When a miter gauge's head hangs off the saw table, this foot under the bar's front tip keeps the bar from lifting. It runs beneath the lips of the table's slot: the throat is 19.05 to 19.2 mm wide, and the undercut 23.8 mm wide and 3 mm high from the floor. Measured up from the bar's underside, the tip's lower face is at 5.9 mm. An M5 countersunk screw comes down through the tip; its thread ends at 0.9 mm, and its head's cone reaches 0.1 mm below the tip's face. The bar steps down to full thickness 11.5 mm behind the screw's axis. The lips press down with up to 140 N, in sawdust, and 1,500 are needed a year.

A round foot needs no alignment when it is screwed on, and can be turned in one piece. Free-cutting steel gives a strong short thread and takes the rubbing; the part is tumbled and blackened.

The flange is 22 mm across, so it overlaps each lip by about 1.5 mm and keeps 0.9 mm of side room in the undercut. At 2.5 mm thick it has 0.5 mm of height to spare. Its edges carry 0.5 mm chamfers so that it enters the slot without catching. The bar's step is 0.5 mm away.

A 12 mm boss passes up between the lips and brings the total height to 5.9 mm, so the screw pulls it hard against the tip. The M5 thread goes right through. Its mouth is countersunk to 7.4 mm to clear the screw head's cone, which leaves about 3.8 mm of engaged thread.

The model, in CadQuery:

```python
"""T-slot washer."""

import cadquery as cq

EDGE = 0.5
BAR_T = 9.4
TIP_T = 3.5
T_WASHER_D = 22
T_WASHER_T = 2.5
T_BOSS_D = 12
BOSS_CSK = 7.4

washer = (
    cq.Workplane("XY")
    .circle(T_WASHER_D / 2)
    .extrude(T_WASHER_T)
    .edges("%CIRCLE")
    .chamfer(EDGE)
    .faces(">Z")
    .workplane()
    .circle(T_BOSS_D / 2)  # boss
    .extrude(BAR_T - TIP_T - T_WASHER_T)
    .faces(">Z")
    .workplane()
    .cskHole(5, BOSS_CSK, 90)  # M5
)

result = washer
```
